- Houses a small video camera under a drone's nose and keeps it dry at 1 m depth (10.1 kPa) in salt water.
- Datum: the case's open back, with the camera axis as centre; forward is positive.
- Camera: 22.2 mm across, 26 mm long, lens at the front. Its 3 mm lead leaves backwards and needs room to bend.
- Window: round glass, 22 x 2 mm, directly in front of the lens.
- Back cover: a flat plate with clearance holes for M2 at (±12, ±12), which must seal against the case.
- Above: the hull's cover plate, 17.5 mm over the axis.
- Takes knocks from stones on landing.
- Needed: 2,500 a year.

The case needs a true bore, a flat sealing face and tough corners. Milling from 6061 gives all three, and the metal carries off the camera's heat.

It is 30 mm square, which leaves 2.5 mm under the hull plate and room for M2 threads in the corners, 7 mm deep. The length of 38 mm is made up of 26 for the camera, 2 for the glass, 1.5 for a front lip and 8.5 for the lead.

The 22.4 mm bore takes camera and glass from behind. The lip leaves a 20 mm opening, flared at the front. Water pushes the glass inward, off the lip, with about 3 N, so its bond must hold that.

A groove 1.15 mm deep in the back face takes a 1.5 mm O-ring, squeezed by 23%. Only 1 mm of metal is left inside the groove and 0.8 mm outside it at the flats, so that face has to be handled with care.

The model, in CadQuery:

```python
"""Camera case."""

import cadquery as cq

CAMERA = 30
CAMERA_L = 38
CAMERA_BORE, CAMERA_APERTURE, CAMERA_LIP, CAMERA_EDGE = 22.4, 20, 1.5, 0.5
CAMERA_SCREW = 12
CAMERA_GROOVE = (26.4, 2, 1.15)  # middle diameter, width and depth for an O-ring 25 x 1.5
CAMERA_HOLES = [(x * CAMERA_SCREW, y * CAMERA_SCREW) for x in (-1, 1) for y in (-1, 1)]

middle, width, depth = CAMERA_GROOVE
case = (
    cq.Workplane("XY")
    .box(CAMERA, CAMERA, CAMERA_L, centered=(True, True, False))
    .edges("|Z")
    .chamfer(CAMERA_EDGE)
    .faces(">Z")
    .edges()
    .chamfer(CAMERA_EDGE)
    .faces("<Z")
    .workplane(origin=(0, 0, 0))
    .hole(CAMERA_BORE, CAMERA_L - CAMERA_LIP)
    .faces(">Z")
    .workplane(origin=(0, 0, CAMERA_L))
    .cskHole(CAMERA_APERTURE, CAMERA_APERTURE + 1.6, 90, depth=CAMERA_LIP)
    .faces("<Z")
    .workplane(origin=(0, 0, 0))
    .circle((middle + width) / 2)
    .circle((middle - width) / 2)
    .cutBlind(-depth)
    .faces("<Z")
    .workplane(origin=(0, 0, 0))
    .pushPoints(CAMERA_HOLES)
    .hole(2, 7)
)

result = case
```
